- Fixes a flat metal lever to the end of a clock arbor, outside the movement plates. It must come off again for cleaning, and the lever's angle is set at assembly.
- Arbor: steel, 1.95 mm, plain and round.
- Lever: 1.2 mm thick with a 4 mm hole, and 7 mm across round it. It stays on the collet for good.
- Fastener in stock: M2 × 2.5 socket set screw.
- Worst case: an alarm hammer that reverses many times a second, with peaks of about 200 N mm between lever and arbor.
- Six in each clock, so 360 a year.

Two joints are wanted: a permanent one to the lever and a loose one to the arbor. The lever presses onto a 4.02 mm seat, as long as the lever is thick. At that radius the 200 N mm peak is 100 N of grip.

The arbor runs through a 2 mm bore and is held by the set screw, which lets the lever be turned to any angle first. The body is 7 mm across, so the thread is (7 − 2) / 2 = 2.5 mm long and the screw ends flush, with nothing to catch. It matches the lever's eye too.

The length is 5.2 mm. The screw sits 3.2 mm from the lever's end, with 1 mm of metal on either side of its thread. Whether one M2 screw holds the alarm's peaks is to be tested.

Turned from C360 brass bar, cross-drilled and tapped.

The model, in CadQuery:

```python
"""Collet."""

import cadquery as cq

FIT = 0.02

COLLET_D = 7
COLLET_SEAT = 4
COLLET_L = 5.2
COLLET_SCREW = 3.2
LEVER_T = 1.2

piece = (
    cq.Workplane("XY")
    .circle((COLLET_SEAT + FIT) / 2)
    .extrude(LEVER_T)
    .union(
        cq.Workplane("XY", origin=(0, 0, LEVER_T))
        .circle(COLLET_D / 2)
        .extrude(COLLET_L - LEVER_T)
    )
    .cut(cq.Workplane("XY").circle(2 / 2).extrude(COLLET_L))
)

# A drilled hole from the side, as deep as the axis
side = cq.Plane(
    origin=(COLLET_D / 2, 0, COLLET_SCREW), xDir=(0, 0, 1), normal=(1, 0, 0)
)
screw = cq.Workplane(side).circle(2 / 2).extrude(-COLLET_D / 2)

result = piece.cut(screw)
```
